This is the fixed toothed ring and housing of a 100 to 1 strain wave gear for a robot joint, 6,000 a year at low cost, and it holds 284 Nm in a collision. Measured from its output end, a flexible cup with 200 teeth (pitch circle 63.5, tip circle 63.84, lifted 0.25 mm at two opposite places) meshes between 16 and 29 mm, and the cup's 62 mm wall turns freely ahead of that. The output bearing sits on the end face with a 68.98 mm spigot 3 mm long, a 69 x 1.5 O-ring and sixteen M3 screws on a 79 mm circle that reach 5 mm in; the arm housing has an 86 H7 bore, a seat at 16 mm and eight M5 threads on 96 mm, and the motor adapter has a 67 H7 bore, a 78 x 2 O-ring and eight M5 screws midway between those.

One piece does both jobs, so the tooth force of 284 / 0.03175 = 8.9 kN goes straight into the flange without another joint. Pearlitic ductile iron is sand cast near to shape, because a steel bar would lose most of its weight as chips.

The ring has 202 teeth, two more than the cup, which gives 100 to 1. They are broached. The 66 mm bore ahead of them is wider than their 64.48 root circle, so the broach passes right through, and a 67 mm recess between that bore and the teeth gathers grease. The tip circle of 63.48 clears the cup by 0.07 mm on its short axis.

The flange is 107 x 10, with eight 5.5 mm holes for the housing's screws and eight M5 threads between them for the adapter's. Pilots of 86 and 67 centre the two neighbours. The 69 mm socket is 3.5 deep, so the bearing seats on its face and not on its spigot.

The model, in CadQuery:

```python
"""Circular spline."""

import math
import cadquery as cq

BREAK = 0.3  # small chamfer
LEAD_IN = 0.5  # chamfer of pilots, bores and rims
ROOT_R = 0.4  # radius in turned corners
M3 = (3, 0.5)
M5 = (5, 0.8)
RATIO = 100
CUP_TEETH = 2 * RATIO
RING_TEETH = CUP_TEETH + 2
RING_FLANK = (64.4, 0.171), (64.1, 0.297), (63.8, 0.461), (63.6, 0.633), (63.46, 0.883)
RING_ROOT_D = 64.48
RING_TIP_D = 63.48
RING_BLANK_D = 63.4  # the broach sizes the tips
TEETH_L = 13
BODY_D = 85
BODY_L = 16  # up to the flange
PILOT_D, PILOT_L = 86, 5  # h7, centres the unit in its host
FLANGE_D, FLANGE_T = 107, 10
MOTOR_PILOT_D, MOTOR_PILOT_L = 67, 3  # h7, centres the motor adapter
FLANGE_BACK = BODY_L + FLANGE_T
HOUSING_L = FLANGE_BACK + MOTOR_PILOT_L
CUP_ROOM_D = 66
RECESS_D, RECESS_L = 67, 7  # behind the teeth, where the broach runs out and grease gathers; its sides slope at 45 degrees
MOUNT_PCD, MOUNT_HOLES, MOUNT_HOLE_D = 96, 8, 5.5  # for M5 screws, with as many M5 threads between them
MOTOR_GROOVE_ID, MOTOR_GROOVE_OD, MOTOR_GROOVE_DEPTH = 77.2, 82.6, 1.5  # for the adapter's O-ring 78 x 2
SOCKET_D, SOCKET_DEPTH = 69, 3.5  # H7, takes the output bearing's spigot
GLAND_D, GLAND_DEPTH = 73.2, 1.15
BODY_THREAD_L, BODY_DRILL_L = 7.5, 9.5
RACE_PCD = 79
RACE_SCREWS = 16


def half_section(*corners):
    """The half section of a round piece, from its corners as (diameter, height)."""
    return cq.Workplane("XZ").polyline([(d / 2, z) for d, z in corners]).close()


def rims(piece, *corners):
    """The round edges of a piece at these (diameter, height)."""
    return piece.edges("%CIRCLE").filter(
        lambda e: any(math.hypot(2 * e.radius() - d, e.Center().z - z) < 0.001 for d, z in corners))


def polar(d, angle):
    return d / 2 * math.cos(math.radians(angle)), d / 2 * math.sin(math.radians(angle))


def pins(d, pcd, count, z, length, first=0):
    """Cylinders on a circle, from z upwards, to cut holes with."""
    return (
        cq.Workplane("XY", origin=(0, 0, z))
        .polarArray(pcd / 2, first, 360, count)
        .circle(d / 2)
        .extrude(length)
    )


def tooth_gap(flank, root_d, z=0):
    """The section of one gap between teeth, on x."""
    left, right = ([polar(d, side * math.degrees(width / d)) for d, width in flank] for side in (1, -1))
    return (
        cq.Workplane("XY", origin=(0, 0, z))
        .moveTo(*right[0])
        .threePointArc((root_d / 2, 0), left[0])
        .threePointArc(left[1], left[2])
        .threePointArc(left[3], left[4])
        .lineTo(*right[4])
        .threePointArc(right[3], right[2])
        .threePointArc(right[1], right[0])
        .close()
    )


pilot_from, teeth_from = BODY_L - PILOT_L, HOUSING_L - TEETH_L
ring = half_section(
    (GLAND_D, 0), (BODY_D, 0), (BODY_D, pilot_from - LEAD_IN), (PILOT_D, pilot_from), (PILOT_D, BODY_L),
    (FLANGE_D, BODY_L), (FLANGE_D, FLANGE_BACK), (MOTOR_PILOT_D, FLANGE_BACK), (MOTOR_PILOT_D, HOUSING_L),
    (RING_BLANK_D, HOUSING_L), (RING_BLANK_D, teeth_from), (RECESS_D, teeth_from - (RECESS_D - RING_BLANK_D) / 2),
    (RECESS_D, teeth_from - RECESS_L + (RECESS_D - CUP_ROOM_D) / 2), (CUP_ROOM_D, teeth_from - RECESS_L),
    (CUP_ROOM_D, SOCKET_DEPTH), (SOCKET_D, SOCKET_DEPTH), (SOCKET_D, GLAND_DEPTH), (GLAND_D, GLAND_DEPTH),
).revolve(360, (0, 0, 0), (0, 1, 0))
ring = rims(ring, (FLANGE_D, BODY_L), (FLANGE_D, FLANGE_BACK)).chamfer(LEAD_IN)
ring = rims(
    ring, (BODY_D, 0), (MOTOR_PILOT_D, HOUSING_L), (RING_BLANK_D, HOUSING_L), (SOCKET_D, GLAND_DEPTH)
).chamfer(BREAK)
ring = rims(
    ring, (PILOT_D, BODY_L), (MOTOR_PILOT_D, FLANGE_BACK), (SOCKET_D, SOCKET_DEPTH), (GLAND_D, GLAND_DEPTH)
).fillet(ROOT_R)

# O-ring groove
ring = ring.cut(
    cq.Workplane("XY", origin=(0, 0, FLANGE_BACK))
    .circle(MOTOR_GROOVE_OD / 2)
    .circle(MOTOR_GROOVE_ID / 2)
    .extrude(-MOTOR_GROOVE_DEPTH)
)

# flange holes, the plain ones chamfered on both sides
ring = ring.cut(pins(MOUNT_HOLE_D, MOUNT_PCD, MOUNT_HOLES, BODY_L, FLANGE_T))
ring = ring.edges("%CIRCLE").filter(lambda e: abs(e.radius() - MOUNT_HOLE_D / 2) < 0.001).chamfer(BREAK)
ring = ring.cut(pins(M5[0], MOUNT_PCD, MOUNT_HOLES, BODY_L, FLANGE_T, 180 / MOUNT_HOLES))

# threads in the body
ring = ring.cut(pins(M3[0], RACE_PCD, RACE_SCREWS, 0, BODY_THREAD_L))
ring = ring.cut(pins(M3[0] - M3[1], RACE_PCD, RACE_SCREWS, 0, BODY_DRILL_L))

# toothed bore; the first gap lies on x
broach_l = TEETH_L + RECESS_L / 2
ring = ring.cut(cq.Workplane("XY", origin=(0, 0, HOUSING_L)).circle(RING_TIP_D / 2).extrude(-broach_l))
gap = tooth_gap(RING_FLANK, RING_ROOT_D, HOUSING_L).extrude(-broach_l).val()
gaps = cq.Workplane("XY").polarArray(0, 0, 360, RING_TEETH).eachpoint(lambda loc: gap.moved(loc))
ring = ring.cut(gaps)

result = ring
```
